Design the worm that turns our instrument platform. It must hold the platform against 40 N m without power, and drive it with 63 N m in both directions, 23 N m of which is the drag of the seals.

It meshes with an aluminium-bronze wheel of 96 teeth, 203.2 mm pitch diameter and 20° pressure angle, right hand. The axes cross at a right angle, 114.3 mm apart.

The worm sits on an overhanging shaft of 11.98 mm, which can be machined to suit. Measured from the bearing's inner ring toward the free end, the wheel's axis lies at 28.5 mm and the shaft ends at 52 mm. The worm must reach the ring, which is 16 mm across. It may not shift or turn on the shaft when the drive reverses.

The mesh slides under grease, in air at room temperature. Expect 1.9 N m on the shaft and 0.62 kN of thrust. A jam stalls the motor at 5.7 N m on the shaft and 2.4 kN of thrust, which the worm and its fastening must bear. Our volume of 60 a year pays for no special cutters.

Holding without power calls for a shallow thread. One start on the wheel's pitch gives a lead of 203.2 × π / 96 = 6.65 mm, and the pitch diameter is 2 × 114.3 − 203.2 = 25.4 mm. The lead angle is then atan(6.65 / (π × 25.4)) = 4.8°, which locks at a mesh friction above 0.08. Two starts would need about 0.16.

The thread is cut on the lathe in the same chucking as the bore, so it runs true and needs no special tool. The steel is nitrided for a hard surface, and the flanks are polished to slide on bronze.

The thread is 29 mm long. The hubs beside it are 19 mm across, below its root of 20.4 mm, so the tool runs out freely. Bevels at both ends leave no feather edge.

A 3 mm cross pin carries the torque and holds the worm against the bearing's ring. In a jam each of its two shear planes bears 5700 / 12 = 475 N from the torque and 1200 N from the thrust, together 1.3 kN; a heavy-duty slotted spring pin takes 3.16 kN in each. An M3 set screw near the free end takes up the bore's 0.02 mm of play, so the worm doesn't rock on reversing.

CAD program (build123d, mm):

```python
"""Worm. Its free end lies on z = 0; a cross pin drives it, and a set screw takes up the bore's play."""

from collections import namedtuple
from math import pi, radians, tan
from build123d import *

Screw = namedtuple("Screw", "d length tapped", defaults=[None])  # thread diameter, length, depth of the thread in a blind hole
CF100_BOLTS = 16
WORM_SCREW = Screw(3, 3)
EDGE = 0.5  # chamfer of edges and lead-ins
BOLT_STEP = 360 / CF100_BOLTS
ROTOR_TURN = 2
TEETH, LEAD, PRESSURE_ANGLE = 96, 6.65, 20
CENTRES = 114.3
THINNING = 0.02  # polished off the width of the worm's thread
WHEEL_PITCH_D = TEETH * LEAD / pi
WHEEL_SCREW_ANGLE = BOLT_STEP / 2
WHEEL_HOLE_ANGLE = 9.5  # from a tooth to the first screw
WHEEL_TURN = ROTOR_TURN + WHEEL_SCREW_ANGLE - WHEEL_HOLE_ANGLE
WORM_PITCH_D = 2 * CENTRES - WHEEL_PITCH_D
WORM_D, WORM_ROOT_D, WORM_HUB_D = 29.3, 20.4, 19
WORM_BORE = 12
WORM_X, WORM_L, WORM_COLLAR, WORM_FACE, WORM_SCREW_AT = -23.5, 52, 5, 29, 3
WORM_BEVEL = 2  # from hub to crest, so that the thread has no feather edge
WORM_PIN_AT = 36
WORM_PIN_D = 3
WORM_TURN = 105
UP = (Align.CENTER, Align.CENTER, Align.MIN)


def radial(radius, angle, z):
    """A place on a round wall: z points outward, y up."""
    return Location((0, 0, z), (0, 0, angle)) * Plane.YZ.offset(radius).location


def half_section(*points):
    """The sketch of a turned piece through points (radius, z)."""
    with BuildSketch(Plane.XZ) as section:
        with BuildLine():
            Polyline(*points, close=True)
        make_face()
    return section.sketch


WORM_GROOVE_AT = (LEAD * ((WHEEL_TURN + 90) * TEETH + WORM_TURN) / 360 - WORM_X) % LEAD

hub, root, crest, end = WORM_HUB_D / 2, WORM_ROOT_D / 2, WORM_D / 2, WORM_COLLAR + WORM_FACE
over = crest + EDGE
narrow, wide = (LEAD / 4 + THINNING / 2 + (r - WORM_PITCH_D / 2) * tan(radians(PRESSURE_ANGLE)) for r in (root, over))
with BuildPart() as groove:
    with BuildLine() as path:
        Helix(LEAD, LEAD, WORM_PITCH_D / 2)
    sweep(half_section((root, -narrow), (over, -wide), (over, wide), (root, narrow)), path.line, is_frenet=True)
with BuildPart() as worm:
    revolve(half_section((0, 0), (hub - EDGE, 0), (hub, EDGE), (hub, WORM_COLLAR), (crest, WORM_COLLAR + WORM_BEVEL),
                         (crest, end - WORM_BEVEL), (hub, end), (hub, WORM_L - EDGE), (hub - EDGE, WORM_L), (0, WORM_L)).rotate(Axis.Z, 90), Axis.Z)
    for turn in range(-1, int(end / LEAD)):
        with Locations((0, 0, WORM_GROOVE_AT + turn * LEAD)):
            add(groove.part, mode=Mode.SUBTRACT)
    Hole(WORM_BORE / 2)
    with Locations(radial(0, 0, WORM_PIN_AT)):
        Hole(WORM_PIN_D / 2)
    with Locations(radial(0, 0, WORM_SCREW_AT)):  # tapped
        Cylinder(WORM_SCREW.d / 2, WORM_HUB_D, align=UP, mode=Mode.SUBTRACT)

result = worm.part
```
